Five cranks carry the shaker's platform round. Only the middle one locates it; the four outer bearings must be able to give a little, or the cranks will fight each other. We need 1,600 a year, four to a cabinet.

Measure from the underside of the aluminium carrier. Each outer bearing is 32 mm across and 9 mm high, with its lower face flush with that underside. It sits in a pocket 40 mm across and 10.5 mm deep, and a 27 mm hole goes on through the carrier. A steel ring with a 28 mm opening closes the pocket from below.

At 65 °C the carrier has grown by 212 × 23e-6 × 45 = 0.22 mm at these bearings, and the cranks' pitch errors come on top. The carrier also presses down on each bearing: 27 N of weight, plus 290 N × 70 / 424 = 48 N when the flasks lean outwards at 550 rpm, so 75 N. The lean goes round with every revolution, day and night, so half a turn later the carrier lifts the same bearing with 48 - 27 = 21 N, which the steel ring takes.

A cup of silicone fills the space round and above the bearing. Silicone stays elastic at 65 °C, and pressing it in a mould gives an even wall, so the bearing is held equally in every direction.

Fitted, the wall is (40 - 32) / 2 = 4 mm thick. The 0.22 mm of growth squeezes it by about 6 %, always on the side towards the carrier's middle, because the carrier circles without turning. Silicone bears such a steady squeeze. I mould the wall 4.2 mm thick, 0.1 mm over on each face, so it grips both pocket and bearing without glue.

Rubber moves aside but hardly shrinks, so the wall stops 2 mm short of the carrier's underside and has room to bulge.

The cup's end is 1.5 mm thick and lies between bearing and carrier, so there is no hard contact there either. Its opening is 27 mm, like the carrier's hole. The 75 N spread over the ring from 27 to 32 mm, about 230 mm², which makes 0.3 MPa.

The model, in CadQuery:

```python
"""Bearing cushion."""

import cadquery as cq

RACE, BEARING_W = 32, 9  # sealed bearing 6002 C3
LIP_D = 27
CUSHION_D, CUSHION_T, CUSHION_SHORT, CUSHION_GRIP = 40, 1.5, 2, 0.1  # the idlers' cups take up heat growth and pitch errors


def turned(*points):
    """A solid of revolution about z from its (radius, z) outline."""
    return cq.Workplane("XZ").polyline(points).close().revolve(360, (0, 0), (0, 1))


def make_cushion():
    outer, inner, top = CUSHION_D / 2 + CUSHION_GRIP, RACE / 2 - CUSHION_GRIP, BEARING_W + CUSHION_T
    return turned((inner, CUSHION_SHORT), (outer, CUSHION_SHORT), (outer, top), (LIP_D / 2, top), (LIP_D / 2, BEARING_W), (inner, BEARING_W))


cushion = make_cushion()

result = cushion
```
